Two of these run front to rear under the 2 mm floor of a server cabinet 800 deep, one at each side, and join the floor to the castors and levelling feet. Measured from the bar's middle, the castors are centred at ±290 lengthwise. Each has a plate 85 long and 100 wide with four M8 bolts, 60 apart lengthwise and 80 across.

The feet stand at ±366, 13 mm off the centre line toward the cabinet's side. Each screws through an M12 nut that pushes up from below and has a pilot collar 14.7 in diameter and 1.4 high. In the worst case one foot pushes up with 6.3 kN, while the cabinet's weight comes down on two supports, 11 and 91 mm further in. Dry indoor use; 4,000 a year.

If the nearer support takes all the weight, the bar bends under 6.3 kN x 11 mm = 70 N·m. The weakest section is at the castor bolts, where two 9 mm holes leave 82 of the 100 mm width. At 6 mm thick that gives 142 MPa, taking the bar alone, against 235 for S235. A 4 mm bar would reach about 320 and yield. The farther support adds bending: to be tested.

The width of 100 matches the castor plates, and the length of 770 covers both feet and stays inside the floor. It is sawn from standard flat bar with slightly rounded edges and drilled in a jig, so it needs no tooling beyond that.

The foot holes are 14.8, a close fit on the nuts' collars. The collar locates the nut while its body bears on the bar's underside, so the load doesn't hang on the weld. The bar is welded to the floor and coated with it.

CAD program (FreeCAD, mm):

```python
"""Castor bar."""

import FreeCAD as App
import Part
from FreeCAD import Vector

CASTOR_X = 243
CASTOR_Y = 290
CASTOR_HOLES = (60, 80)
BAR_L, BAR_W, BAR_T, BAR_R = 770, 100, 6, 0.5  # radius of the rolled edges
FOOT_Y = 366
FOOT_X = 256
PILOT_HOLE = 14.8
M8_HOLE = 9
BOTH = (1, -1)


def row(count, pitch):
    return [(k - (count - 1) / 2) * pitch for k in range(count)]


def mirrored(*points):
    return [(sx * x, sy * y) for x, y in points for sx in BOTH for sy in BOTH]


def drills(points, diameter):
    return [Part.makeCylinder(diameter / 2, BAR_T + 2, Vector(x, y, -1)) for x, y in points]


BAR_BOLTS = mirrored(*[(CASTOR_Y + y, CASTOR_HOLES[1] / 2) for y in row(2, CASTOR_HOLES[0])])
BAR_FEET = [(x, CASTOR_X - FOOT_X) for x in row(2, 2 * FOOT_Y)]

bar = Part.makeBox(BAR_L, BAR_W, BAR_T, Vector(-BAR_L / 2, -BAR_W / 2, 0))
long_edges = [e for e in bar.Edges if abs(e.Length - BAR_L) < 1e-6]
bar = bar.makeFillet(BAR_R, long_edges)
bar = bar.cut(drills(BAR_BOLTS, M8_HOLE) + drills(BAR_FEET, PILOT_HOLE))

result = bar
Part.show(result)
```
